Three chuck jaws, 120 degrees apart, have to move 9 mm inward or outward together for each turn of this ring, and stay put when the drive is released. It turns on a 94 mm hub inside a 161 mm room; measured back from the chuck's face, a shoulder stands at 23 mm and a collar of 94.2 to 108 mm diameter at 42.6 mm, while the jaws' teeth reach 26.5 mm, are 4.4 mm thick at 9 mm pitch, stand 3 mm further out from each jaw to the next, anticlockwise as seen from the front, and have R46 outer and R80 inner flanks. Three ten-tooth bevel pinions, on axes at 50 mm with their apex on the chuck's axis, drive it at 5.7 to 1 with 30 degree teeth of module 2.5 at radius 71.25 mm, running from radius 57 to 80 mm; a jaw pushes back with 7 kN in use and 37 kN once, and 4,000 rings are needed a year by a shop that can grind only flats, cylinders and circular arcs.

The ring carries a spiral rib in front and 57 bevel teeth behind. The rib is 4.4 mm wide and makes three turns from radius 50 to 77 mm, so each jaw keeps three teeth in it. It is drawn as 60 degree arcs about a hexagon with 1.5 mm sides, whose perimeter is the pitch. Its lead angle stays below 2 degrees, so it locks itself.

It starts as a forged 42CrMo4 ring, toughened to about 40 HRC and turned. The spiral can't be ground after hardening, so its flanks are finish-milled and only the skin is induction hardened; the tough core keeps the shape. The bore is ground to 94.03 mm.

A relief inside radius 57 mm opens the tooth gaps at their inner ends for the cutter. The rib's foot has a 0.5 mm radius. The jaws bear in narrow bands, so the 37 kN overload decides how hard the ring is toughened, by my estimate. Shared by three teeth, it puts 12.3 kN on the rib 2.2 mm above its foot, in a band some 5 mm wide that spreads to about 9 mm at the root: 6 x 12,300 x 2.2 / (9 x 4.4²) = 930 MPa, a quarter above the 750 MPa or so at which the steel yields in its usual temper. I therefore have the ring toughened to a yield of at least 1,100 MPa, 18% above that stress. That is about 40 HRC, which carbide cutters still mill. The hardened skin runs round the rib's foot, so that it doesn't end where the rib bends hardest.

CAD program (FreeCAD, mm):

```python
"""Scroll."""

from math import cos, pi, radians, sin, tan
import FreeCAD as App
import Part
from FreeCAD import Vector

ROOM_Z = -23
HUB_D = 94
PLAY = 0.06
TRUE_PLAY = 0.03
ROOT_R = 0.5  # in the relief's corners and at the rib's foot
PITCH, RIB_W, RIB_START, RIB_ARCS = 9, 4.4, 50, 18
SCROLL_D, SCROLL_FLOOR, SCROLL_BACK = 159.6, -27, -42.5
LAND_D, RELIEF_Z = 106, -37
MODULE, PINION_TEETH, SCROLL_TEETH, PRESSURE_ANGLE = 2.5, 10, 57, radians(30)
GEAR_R, PITCH_R = MODULE * SCROLL_TEETH / 2, MODULE * PINION_TEETH / 2
SCROLL_TIP, SCROLL_ROOT = PITCH_R - 0.8 * MODULE, PITCH_R + 1.03 * MODULE
BACKLASH = 0.45  # the flanks aren't ground after hardening
TOE = 57
PINION_Z = -50


def polar(radius, angle):
    return Vector(radius * cos(radians(angle)), radius * sin(radians(angle)), 0)


def spiral_arc(n, offset=0):
    """Start, middle and end of the rib's n-th arc, offset outward from its middle line."""
    side = PITCH / 6
    centre, radius = polar(side, 60 * n + 120), RIB_START + side * (n + 0.5) + offset
    return [centre + polar(radius, 60 * n + turn) for turn in (0, 30, 60)]


def scroll_gap():
    """Straight-flanked tooth gap with a round root, at the gear's radius: y across, z from the pinion's axis."""
    def half(y):
        return pi * MODULE / 4 + BACKLASH / 2 - (y - PITCH_R) * tan(PRESSURE_ANGLE)

    foot, mouth = SCROLL_ROOT - half(SCROLL_ROOT) * cos(PRESSURE_ANGLE), SCROLL_TIP - 0.2
    foot_left, foot_right = Vector(GEAR_R, -half(foot), foot), Vector(GEAR_R, half(foot), foot)
    mouth_left, mouth_right = Vector(GEAR_R, -half(mouth), mouth), Vector(GEAR_R, half(mouth), mouth)
    return Part.Wire([
        Part.Arc(foot_left, Vector(GEAR_R, 0, SCROLL_ROOT), foot_right).toShape(),
        Part.LineSegment(foot_right, mouth_right).toShape(),
        Part.LineSegment(mouth_right, mouth_left).toShape(),
        Part.LineSegment(mouth_left, foot_left).toShape(),
    ])


def tapered(gap, outer):
    """A gap drawn along x, shrinking toward the apex of the pitch cones at the origin."""
    sections = []
    for x in (TOE - 1, outer + 1):
        section = gap.copy()
        section.scale(x / GEAR_R)
        sections.append(section)
    return Part.makeLoft(sections, True, True)


def scroll_tip_z(radius):
    return PINION_Z + SCROLL_TIP * radius / GEAR_R


bore, rim, land = (HUB_D + TRUE_PLAY) / 2, SCROLL_D / 2, LAND_D / 2
gap = tapered(scroll_gap(), rim)
gap.translate(Vector(0, 0, PINION_Z))

profile = Part.makePolygon([
    Vector(bore, 0, SCROLL_FLOOR),
    Vector(rim, 0, SCROLL_FLOOR),
    Vector(rim, 0, scroll_tip_z(rim)),
    Vector(TOE, 0, scroll_tip_z(TOE)),
    Vector(TOE, 0, RELIEF_Z),
    Vector(land, 0, RELIEF_Z),
    Vector(land, 0, SCROLL_BACK),
    Vector(bore, 0, SCROLL_BACK),
    Vector(bore, 0, SCROLL_FLOOR),
])
body = Part.Face(profile).revolve(Vector(0, 0, 0), Vector(0, 0, 1), 360)
body = body.makeFillet(ROOT_R, [edge for edge in body.Edges if abs(edge.CenterOfMass.z - RELIEF_Z) < 1e-4])

# no wheel here follows a spiral: the flanks are finish-milled at 40 HRC and only their skin is hardened, round the rib's foot too
inner, outer = ([spiral_arc(n, side * RIB_W / 2) for n in range(RIB_ARCS)] for side in (-1, 1))
start_tip = spiral_arc(0)[0] + polar(RIB_W / 2, -90)
end_tip = spiral_arc(RIB_ARCS - 1)[2] + polar(RIB_W / 2, 60 * RIB_ARCS + 90)
arcs = [Part.Arc(start, middle, end) for start, middle, end in inner]
arcs.append(Part.Arc(inner[-1][2], end_tip, outer[-1][2]))
arcs += [Part.Arc(end, middle, start) for start, middle, end in reversed(outer)]
arcs.append(Part.Arc(outer[0][0], start_tip, inner[0][0]))
rib = Part.Face(Part.Wire([arc.toShape() for arc in arcs]))
rib.translate(Vector(0, 0, SCROLL_FLOOR))
rib = rib.extrude(Vector(0, 0, ROOM_Z - PLAY - SCROLL_FLOOR))

scroll = body.fuse(rib)
rib_foot = [
    edge for edge in scroll.Edges
    if abs(edge.CenterOfMass.z - SCROLL_FLOOR) < 1e-4 and not edge.isClosed()
]
scroll = scroll.makeFillet(ROOT_R, rib_foot)

gaps = []
for i in range(SCROLL_TEETH):
    tooth_gap = gap.copy()
    tooth_gap.rotate(Vector(0, 0, 0), Vector(0, 0, 1), 360 * i / SCROLL_TEETH)
    gaps.append(tooth_gap)

result = scroll.cut(gaps)
Part.show(result)
```
